Joins a drone's landing leg to its rocking foot. Origin on the foot's pivot bolt, 23 mm above the ground; x points outward from the aircraft, z up.

The leg is a flat aluminium tube, 25 mm wide (across y) and 16 deep, with 3 mm corners. Its end is centred at x = -4.6, z = 33, and from there it rises inward at 55 degrees to the level. The foot is an 8 mm plate lying across x, with a 4.3 mm hole for an M4 bolt along x. Its top edge is 10 mm above the bolt and flat over 33 mm. It must rock 10 degrees each way and then meet a firm stop.

A hard landing gives 325 N upward at the bolt, with up to 186 N along x if the foot grips. Mud, stones and wet grass are normal. Renters change worn feet in the field without tools, this part coming off with them. Quantity: 400 a year.

The tube arrives at a slant and the foot hangs upright, so the part is a slanted socket over a fork. Printed in PA12 it needs no tool, doesn't corrode, and takes knocks.

The fork leaves 8.6 mm for the 8 mm foot, between cheeks 7 mm thick. At 325 N the bolt presses on them with 325 / (4 × 14) = 6 MPa. The fork's roof is 12.8 mm above the bolt. When the foot has rocked 10 degrees, its top edge meets the roof's rim: that is the stop, without another piece.

The socket is 25.5 × 16.5 mm and 34 deep. It has a floor, so the tube pushes on solid nylon in a landing and the clamp only keeps the leg in. A 1.5 mm slit, 18 long, opens the outer wall at the mouth. Ears beside it take an M3 cam lever and a threaded insert, so a hand can free the leg.

CAD program (FreeCAD, mm):

```python
"""Ankle."""

import math
import FreeCAD as App
import Part
from FreeCAD import Vector

CLEAR = {2.5: 2.9, 3: 3.4, 4: 4.5}  # clearance holes
LEG_W = 25
LEG_D = 16
LEG_CORNER = 3
PIVOT = (170, 651)  # the leg's upper hinge: distance from the aircraft's upright axis, and height above the ground
LEG_OFFSET, LEG_START = 19, -7  # where the tube begins, across and along itself
LEG_RUNS = [(55, 63), (17, 110), (75, 371), (55, 207)]  # (degrees below level, length from corner to corner)
SLEEVE_WALL = (2.2, 3.2)
SLEEVE_PLAY = 0.1
SLEEVE_SLIT = 1.5
SLIT_L = 18
SLEEVE_W, SLEEVE_D = LEG_W + 2 * (SLEEVE_WALL[0] + SLEEVE_PLAY), LEG_D + 2 * (SLEEVE_WALL[1] + SLEEVE_PLAY)
EAR_L, EAR_H = 8, 8
ANKLE_RUN, ANKLE_MOUTH, ANKLE_BOSS, ANKLE_PLAY = 8, 34, 9, 0.25
FOOT_T, FOOT_PLAY, FOOT_Z, FOOT_TOP, FOOT_ROCK = 8, 0.3, 23, 10, 10
FOOT_BORE = 4.3


def sin(a):
    return math.sin(math.radians(a))


def cos(a):
    return math.cos(math.radians(a))


def tan(a):
    return math.tan(math.radians(a))


def polar(r, angle, beside=0):
    return r * cos(angle) - beside * sin(angle), r * sin(angle) + beside * cos(angle)


def rod(start, way, d, length):
    return Part.makeCylinder(d / 2, length, Vector(*start), way)


def block(x, y, z):
    """A box between the given pairs of coordinates."""
    return Part.makeBox(x[1] - x[0], y[1] - y[0], z[1] - z[0], Vector(x[0], y[0], z[0]))


def pm(half):
    return -half, half


AFT = Vector(1, 0, 0)
LEFT = Vector(0, -1, 0)
RIGHT = Vector(0, 1, 0)


def corners_of(x, z, runs):
    """The corners of a bent tube's centre line."""
    points = [Vector(x, 0, z)]
    for angle, length in runs:
        points.append(points[-1] + Vector(cos(angle), 0, -sin(angle)) * length)
    return points


LEG_SLOPE = LEG_RUNS[0][0]


def leg_corners():
    """From the pivot."""
    return corners_of(*polar(LEG_START, -LEG_SLOPE, LEG_OFFSET), LEG_RUNS)


SHIN = LEG_RUNS[-1][0]
ANKLE_AT = Vector(leg_corners()[-1].x + ANKLE_RUN * cos(SHIN), 0, FOOT_Z - PIVOT[1])  # the foot's bolt
LEG_END = App.Placement(
    leg_corners()[-1] - ANKLE_AT,
    App.Rotation(Vector(0, 1, 0), SHIN + 180) * App.Rotation(Vector(1, 0, 0), 180),
)  # in the ankle: x up the leg, z outward
ANKLE_CLAMP = (ANKLE_MOUTH - EAR_L / 2, SLEEVE_D / 2 + EAR_H / 2 - 0.5)

half, deep = SLEEVE_W / 2, SLEEVE_D / 2
knee = LEG_END.multVec(Vector(-ANKLE_RUN, 0, 0)).z
mitre = deep * tan((90 - SHIN) / 2)
mouth = [LEG_END.multVec(Vector(ANKLE_MOUTH, 0, z)) for z in (deep, -deep)]
roof = (FOOT_TOP + half * sin(FOOT_ROCK)) / cos(FOOT_ROCK)

side = [(-deep, -ANKLE_BOSS), (deep, -ANKLE_BOSS), (deep, knee + mitre), *((p.x, p.z) for p in mouth), (-deep, knee - mitre)]
outline = Part.makePolygon([Vector(x, -half, z) for x, z in [*side, side[0]]])
ankle = Part.Face(outline).extrude(Vector(0, 2 * half, 0))
front = block(pm(60), pm(half), (-3, 90)).fuse(rod((-60, 0, 0), AFT, 2 * ANKLE_BOSS, 120)).removeSplitter()
ankle = ankle.common(front)
ankle = ankle.cut(block(pm(FOOT_T / 2 + FOOT_PLAY), pm(half), (-ANKLE_BOSS, roof)))
ankle = ankle.cut(block((deep - 1.5, deep), pm(half - 6), (ANKLE_BOSS - 2, knee - 2)))
ankle = ankle.cut(rod((-deep, 0, 0), AFT, FOOT_BORE, SLEEVE_D))

ear_top = deep + EAR_H - 0.5
ear = block((ANKLE_MOUTH - EAR_L, ANKLE_MOUTH), pm(half), (0, ear_top))
ear = ear.makeFillet(3, [e for e in ear.Edges if e.BoundBox.ZMin > ear_top - 0.1 and e.BoundBox.XLength < 0.1])
ankle = ankle.fuse(ear.transformed(LEG_END.toMatrix())).removeSplitter()

leg = block((0, ANKLE_MOUTH), pm(LEG_W / 2 + ANKLE_PLAY), pm(LEG_D / 2 + ANKLE_PLAY))
leg = leg.makeFillet(LEG_CORNER + ANKLE_PLAY, [e for e in leg.Edges if e.BoundBox.XLength > 1])
for tool in (
    leg,
    block((ANKLE_MOUTH - SLIT_L, ANKLE_MOUTH), pm(SLEEVE_SLIT / 2), (0, 30)),
    rod((ANKLE_CLAMP[0], -half, ANKLE_CLAMP[1]), RIGHT, CLEAR[3], SLEEVE_W),
    rod((ANKLE_CLAMP[0], half, ANKLE_CLAMP[1]), LEFT, 4, 5),
):
    ankle = ankle.cut(tool.transformed(LEG_END.toMatrix()))

result = ankle.removeSplitter()
Part.show(result)
```
